A tall control cabinet rolls on four castors, but its floor is only 1.5 mm sheet. Something has to carry the castors.

1. Cabinet: 606 wide, 970 deep, about 200 kg, with its centre of mass up to 0.9 m above the ground.
2. It must stay upright on a 10 degree slope.
3. The floor's underside is 120 mm above the ground, and flat over 483 mm of width between its rounded edges. The part is welded to it.
4. Castors have an M12 stem 12 mm long and stand 107.3 mm high below their seat. Each takes 120 kg. When they swivel, the wheels' contact shifts by 15 mm.
5. 120 a year.

Between castor seat and floor there are 12.7 mm, and that is a standard plate. I use a full plate of S235, 480 x 830 mm, because its weight is useful here. It adds 40 kg at 114 mm height and lowers the centre of mass from 0.9 to about 0.77 m. On 10 degrees that point moves 0.77 x tan 10° = 136 mm sideways.

Castors stand 330 mm apart in front and 440 mm at the back, 770 mm from front to back. Even the narrow pair, turned inward, leaves 165 - 15 = 150 mm. So the cabinet stays up.

The 480 mm width just fits the flat of the floor. Holes are threaded M12 right through, and the 12 mm stems end below the plate's top. With 240 kg in all, each castor carries 60 kg. The outline and holes are laser-cut; corners have a 10 mm radius.

The model, in CadQuery:

```python
"""Plinth. Spreads the castors' load into the thin floor, and keeps the tall cabinet upright on a 10 degree slope"""

import cadquery as cq

PLATE_12 = 12.7
CAB_D = 970
CAB_TRACKS, CAB_WHEELBASE, PLINTH = (330, 440), 770, (480, 830)


def about(width, middle=0):
    return (middle - width / 2, middle + width / 2)


def cabinet_castors():
    return [(x, y) for track, y in zip(CAB_TRACKS, about(CAB_WHEELBASE, CAB_D / 2)) for x in about(track)]


plinth = (
    cq.Workplane("XY", origin=(0, CAB_D / 2, 0))
    .box(PLINTH[0], PLINTH[1], PLATE_12, centered=(True, True, False))
    .edges("|Z")
    .fillet(10)
    .faces(">Z")
    .workplane(origin=(0, 0, PLATE_12))
    .pushPoints(cabinet_castors())
    .hole(12)
)

result = plinth
```
